The last pinion of a servo's gear train drives a 32-tooth output gear at 3.2:1 and 10.75 mm centres (module 0.5, 20°, profile shift +0.14). It runs on a fixed Ø2 hardened pin and has 7.4 mm of length between its end stops. Counted from the lower stop, the output gear's teeth lie at 0.1 to 4.5 mm, and a steel wheel 2.2 mm thick, at 4.9 to 7.1, drives the pinion and has to be fixed to it. At stall it transmits 0.94 N·m, with 363 N along the tooth flank. It turns in grease at about 250 rpm, and 20,000 are needed each year.

A ratio of 3.2:1 against 32 teeth gives 10 teeth. So few would be undercut, so I shift the profile by +0.4, which thickens the roots and also suits the 10.75 mm centres.

The root is then Ø4.15, and 1.06 mm of steel remains over the bore. With 363 N on the flank I estimate 570 MPa at the root. 42CrMo4 hardened to 50 HRC yields at about 1,400.

The pinion is 7.2 mm long, which leaves 0.2 mm of end play. Full teeth, Ø6.4, run over 4.8 mm and cover the output gear's face. Over the other 2.4 mm the same teeth are shortened to Ø5.7 and pressed into a toothed hole in the wheel, where they also carry the torque. The step stops the wheel, and a short chamfer leads it on.

The blank is turned and reamed in one chucking, then hobbed. The bore of 2.03 mm is too small to grind, so it is reamed before hardening.

CAD program (FreeCAD, mm):

```python
"""Pinion C, drawn upside down: z = 0 is its upper end, which is pressed into the wheel, and z runs down toward the lower stop."""

import math
import FreeCAD as App
import Part
from FreeCAD import Vector

FOURTH = dict(module=0.5, pinion=10, wheel=32, shifts=(0.4, 0.14), backlash=0.015, coat=0)  # C to output


def pinion(mesh):
    return dict(module=mesh["module"], teeth=mesh["pinion"], shift=mesh["shifts"][0], backlash=mesh["backlash"], pressure_angle=20)


def tip_d(gear):
    return gear["module"] * (gear["teeth"] + 2 + 2 * gear["shift"])


def root_d(gear):
    return gear["module"] * (gear["teeth"] - 2.5 + 2 * gear["shift"])


GEAR_FLOOR_Z, GEAR_ROOF_Z, END_PLAY = 25.1, 35.8, 0.1  # 0.3 in all on each pin
GEAR_BORE_D = 2.03  # reamed before hardening, as it is too small to grind
COLLAR_H = 0.2  # a pinion stands proud of its wheel
PINION_A_L = 3.2
WHEEL_C_T = 2.2
SEAT_C_D = 5.7
PINION_EDGE, ROOT_ROUND = 0.1, 0.4  # the root's rounding is in modules
PINION_A_Z = GEAR_FLOOR_Z + END_PLAY
PINION_C_Z = PINION_A_Z + PINION_A_L + END_PLAY
PINION_C_L = GEAR_ROOF_Z - END_PLAY - PINION_C_Z


def section(points):
    """Half a section, as (radius, z), to revolve about the z axis."""
    corners = [Vector(r, 0, z) for r, z in points]
    return Part.Face(Part.makePolygon(corners + corners[:1]))


def polar(r, angle):
    return Vector(r * math.cos(angle), r * math.sin(angle), 0)


def half_tooth(gear, r):
    """Half the angle that an involute tooth fills at radius r."""
    pressure, pitch_r = math.radians(gear["pressure_angle"]), gear["module"] * gear["teeth"] / 2
    thick = gear["module"] * (math.pi / 2 + 2 * gear["shift"] * math.tan(pressure)) - gear["backlash"]
    roll = math.acos(min(pitch_r * math.cos(pressure) / r, 1))
    return thick / (2 * pitch_r) + math.tan(pressure) - pressure - math.tan(roll) + roll


def tooth_gaps(gear):
    """All gaps of a spur gear that has a tooth on +x."""
    root, tip, half = root_d(gear) / 2, tip_d(gear) / 2 + 0.02, math.pi / gear["teeth"]
    start = root + ROOT_ROUND * gear["module"]
    radii = [start + (tip - start) * k / 6 for k in range(7)]
    flanks = [[polar(r, side * (half - half_tooth(gear, r))) for r in radii] for side in (-1, 1)]
    splines = []
    for flank in flanks:
        spline = Part.BSplineCurve()
        spline.interpolate(flank)
        splines.append(spline.toShape())
    root_arc, tip_arc = [
        Part.Arc(flanks[0][end], Vector(r, 0, 0), flanks[1][end]).toShape()
        for end, r in ((0, root), (-1, tip))
    ]
    gap = Part.Face(Part.Wire([splines[0], tip_arc, splines[1], root_arc]))
    return [gap.rotated(Vector(), Vector(0, 0, 1), math.degrees(half) + 360 * k / gear["teeth"]) for k in range(gear["teeth"])]


def pinion_outline(gear, length, seat_d, seat_l):
    """A pinion's blank as (radius, z), from the end that is pressed into its wheel."""
    tip, edge = tip_d(gear) / 2, PINION_EDGE
    start = [(seat_d / 2 - COLLAR_H, 0), (seat_d / 2, COLLAR_H), (seat_d / 2, seat_l), (tip, seat_l)]
    return start + [(tip, length - edge), (tip - edge, length)]


sizes = dict(gear=pinion(FOURTH), length=PINION_C_L, seat_d=SEAT_C_D, seat_l=COLLAR_H + WHEEL_C_T)
bore_d = GEAR_BORE_D

profile = section([(bore_d / 2, 0), *pinion_outline(**sizes), (bore_d / 2, sizes["length"])])
# start the turn in the middle of a gap, so that no seam splits a tooth
profile = profile.rotated(Vector(), Vector(0, 0, 1), 180 / sizes["gear"]["teeth"])
blank = profile.revolve(Vector(), Vector(0, 0, 1), 360)

result = blank.cut([gap.extrude(Vector(0, 0, sizes["length"])) for gap in tooth_gaps(sizes["gear"])])
Part.show(result)
```
